On a survey drone a 38 mm arm tube enters a motor pod, rising outward at 18 degrees, and the joint needs a fairing that also helps to hold the pod on. The datum is where the tube's axis meets the rotor's upright axis. The pod is a barrel of 59 mm radius there; its wall has a round-ended opening, 38.3 wide and 49 high, centred 15 mm below the datum, so a gap stays open above the tube. Two tongues of the pod, 14 wide and 2 thick, lie along the tube's sides and end 76 mm short of the datum. A 3 mm rivet crosses tongue and tube on each side, 69 mm short, and its length wants 23.5 mm from the tube's axis to its head. Thrust of 51 N pulls the pod outward with 16 N. Rain must stay out. 360 a year.

The shape is a flare cut by a slanting barrel, with recesses inside and a key on its end. A mould would need several slides, so at 360 a year I print it in PA12 powder, then fill and paint it.

It runs from 102 to 42 mm short of the datum, growing from 41 to 63 mm across on a hollow curve before the pod's barrel trims it. The bore is 38.3 mm, which leaves 0.15 mm a side for adhesive on the tube.

A key, 24 mm wide, reaches through the pod's wall into the gap over the tube and stops the neck turning. It leaves about 7 mm of the opening free on each side, so it can't keep the rain out. The neck's end does that: it covers the whole opening and is glued to the barrel all round, across a gap of 0.1 mm.

Recesses with 0.1 mm of play take the two tongues, so neck, tongue and tube form one stack. The 3.1 mm rivet holes have 7.5 mm flat seats at 23.5 mm from the axis, which give the rivet its length on a curved surface. Should the adhesive fail, the two rivets still hold the 16 N.

CAD program (OpenSCAD, mm):

```openscad
// Pod neck. Its origin is the datum, but z runs outward along the tube's axis and x points to the tube's underside; pod_barrel and entry_slot are drawn upright, as the pod stands.

$fn = 96;

RIVET_HOLE = 3.1;
GLUE = 0.15;
ARM_D = 38;
ARM_RISE = 18;
POD_D = 118;
POD_TOP_D = 98;
POD_TOP = 54;
POD_WAIST = -15;
POD_CURVE = 250;
POD_DROP = 35;
NECK_TIP = -102;
NECK_TIP_D = 41;
NECK_ROOT = -42;
NECK_ROOT_D = 63;
NECK_CURVE = 250;
ENTRY_X = -53;
ENTRY_Z = -15;
ENTRY_H = 49;
ENTRY_W = ARM_D + 2 * GLUE;
NECK_KEY_W = 24;  // the neck's key fills the middle of the wall's slot over the tube
TONGUE_W = 14;
TONGUE_T = 2;
POD_RIVET_Z = -69;  // on each side a rivet goes through neck, pod and tube
POD_RIVET_SEAT = 7.5;
POD_RIVET_SPAN = 47;

bore = ARM_D / 2 + GLUE;

// Points from a up to, but without, b; the arc bulges to the left if radius > 0.
function arc(a, b, radius, steps = 12) =
    let (
        d = b - a,
        half = norm(d) / 2,
        centre = (a + b) / 2
            + [d.y, -d.x] / norm(d) * sign(radius) * sqrt(radius * radius - half * half),
        start = atan2(a.y - centre.y, a.x - centre.x),
        sweep = 2 * asin(half / radius)
    )
    [for (i = [0 : steps - 1])
        let (t = start - sweep * i / steps)
        centre + abs(radius) * [cos(t), sin(t)]];

// A revolved half section whose side from points[at] to the next is an arc.
module flare(points, at, radius) {
    rotate_extrude()
        polygon([for (i = [0 : len(points) - 1])
            each (i == at ? arc(points[i], points[i + 1], radius) : [points[i]])]);
}

module pod_barrel(play = 0) {
    low = -2 * POD_DROP;
    flare([
        [0, low],
        [POD_D / 2 + play, low],
        [POD_D / 2 + play, POD_WAIST],
        [POD_TOP_D / 2 + play, POD_TOP],
        [0, POD_TOP]
    ], 2, -POD_CURVE + 10 * play, $fn = 180);
}

module entry_slot(x, z, height, play = 0) {
    translate([x - POD_D, 0, z])
        rotate([90, 0, 90])
            linear_extrude(height = POD_D)
                hull()
                    for (side = [-1, 1])
                        translate([0, side * (height - ENTRY_W) / 2])
                            circle(d = ENTRY_W - 2 * play);
}

// Both, and what lies between them; along the neck.
module tongues(play = 0) {
    rotate([90, 0, 0])
        linear_extrude(height = 2 * (ENTRY_W / 2 + TONGUE_T + play), center = true)
            hull()
                for (z = [POD_RIVET_Z, NECK_ROOT])
                    translate([0, z])
                        circle(d = TONGUE_W + 2 * play);
}

module key() {
    intersection() {
        entry_slot(ENTRY_X, ENTRY_Z, ENTRY_H, GLUE);
        translate([-POD_D, -NECK_KEY_W / 2, ENTRY_Z])
            cube([2 * POD_D, NECK_KEY_W, POD_TOP - ENTRY_Z]);
    }
}

module rivets() {
    translate([0, 0, POD_RIVET_Z])
        for (side = [-90, 90])
            rotate([side, 0, 0]) {
                cylinder(d = RIVET_HOLE, h = ARM_D);
                translate([0, 0, POD_RIVET_SPAN / 2])
                    cylinder(d = POD_RIVET_SEAT, h = ARM_D - POD_RIVET_SPAN / 2);
            }
}

module neck() {
    difference() {
        flare([
            [bore, NECK_TIP + 1],
            [bore + 0.3, NECK_TIP],
            [NECK_TIP_D / 2, NECK_TIP],
            [NECK_ROOT_D / 2, NECK_ROOT],
            [bore, NECK_ROOT]
        ], 2, NECK_CURVE);
        rotate([0, ARM_RISE - 90, 0])
            difference() {
                pod_barrel(0.1);
                key();
            }
        tongues(0.1);
        rivets();
    }
}

neck();
```
